- 640 a year, for a drone's direct-drive motors, half of them mounted upside down.
- Job: holds the turning bell in its two bearings. The propeller is bolted to the bell, so drive torque bypasses this part.
- Datum: the outer face of the lower bearing; heights run toward the propeller.
- Bearings: 17 mm bore, 10 mm wide, at 0-10 and 54-64 mm. A loose spacer, 17.2 mm bore, lies between their inner rings.
- Bell: its hub has an 18 mm bore from 64 to 91 mm and rests on the upper inner ring.
- Propeller: lies on the bell at 91 mm, and centres on whatever fills its recess, 24 mm across and 3.5 mm deep.
- A retainer, 22 mm across with a 6.6 mm hole, closes the stack from below.
- Load: 510 N along the axis toward the propeller or 350 N away from it, and a tilting moment of 48 N m that turns with respect to the shaft.
- Bearings, spacer and bell hub must end up clamped as one stack.

Tilting is what breaks this shaft, and it peaks at the upper bearing. There the shaft is 17 mm across with a 12 mm bore, and 48 N m gives about 130 MPa in reversed bending. A shoulder would raise that just where it hurts, so there is none: the bell's hub is the bearing's stop, and a 2 mm taper leads up to the 18 mm press seat.

A head, 23.9 mm across and 3 mm high, rests on the bell and centres the propeller. An M6 thread in the lower end pulls the retainer up, and the whole stack is clamped between the two. For that the shaft stops 0.5 mm short of the lower bearing's face.

Between the bearings it is relieved to 16.8 mm, so the upper ring is pressed only over its own seat and the short lower one. The bore saves weight and stops above the thread.

I turn it from 42CrMo4, harden and temper it for fatigue, and grind journals and press seat in one holding, so they run true.

The model, in CadQuery:

```python
"""Motor shaft. The brief's datum, the lower bearing's outer face, lies at z = 66 here; z runs toward the propeller."""

import cadquery as cq

LEAD_IN = 0.5
PINCH = 0.1  # play across a seat that is clamped
PRESS = 0.04
BEARING_IN = 17
BEARING_W = 10
LOWER_BEARING_Z = 66
UPPER_BEARING_Z = 120
BELL_BOSS_Z = 157
SHAFT_SEAT_D = 18
SHAFT_HEAD = (24, 3)
SHAFT_BORE = 12
SHAFT_WAIST_D, SHAFT_SHORT = 16.8, 0.5  # the shaft ends short of the lower bearing's face, so that the retainer clamps the rings

BOSS_TOP = UPPER_BEARING_Z + BEARING_W
SHAFT_THREAD, JOURNAL_D, SHAFT_PRESS_D = 14, BEARING_IN + 0.01, SHAFT_SEAT_D + PRESS  # the thread's length; the journals, ground to k5 (17.001 to 17.009) and drawn at 17.01; the press seat, ground too
SHAFT_END, SHAFT_STEP, SHAFT_TAPER = LOWER_BEARING_Z + SHAFT_SHORT, BOSS_TOP + 1, 2
SPACER_Z = LOWER_BEARING_Z + BEARING_W


def motor_shaft_outline():
    """No shoulder at the upper bearing, where a hub moment of 48 N m gives 130 MPa: the bell's hub is the stop, and a taper leads into its seat."""
    journal, waist, seat_r, head, top = JOURNAL_D / 2, SHAFT_WAIST_D / 2, SHAFT_PRESS_D / 2, (SHAFT_HEAD[0] - PINCH) / 2, BELL_BOSS_Z + SHAFT_HEAD[1]
    return [(6 / 2, SHAFT_END), (journal - LEAD_IN, SHAFT_END), (journal, SHAFT_END + LEAD_IN), (journal, SPACER_Z), (waist, SPACER_Z + SHAFT_TAPER),
            (waist, UPPER_BEARING_Z - SHAFT_TAPER), (journal, UPPER_BEARING_Z), (journal, SHAFT_STEP), (seat_r, SHAFT_STEP + SHAFT_TAPER),
            (seat_r, BELL_BOSS_Z), (head, BELL_BOSS_Z), (head, top - LEAD_IN), (head - LEAD_IN, top), (SHAFT_BORE / 2, top),
            (SHAFT_BORE / 2, SHAFT_END + SHAFT_THREAD), (6 / 2, SHAFT_END + SHAFT_THREAD)]


def make_motor_shaft():
    return cq.Workplane("XZ").polyline(motor_shaft_outline()).close().revolve(360, (0, 0), (0, 1))


result = make_motor_shaft()
```
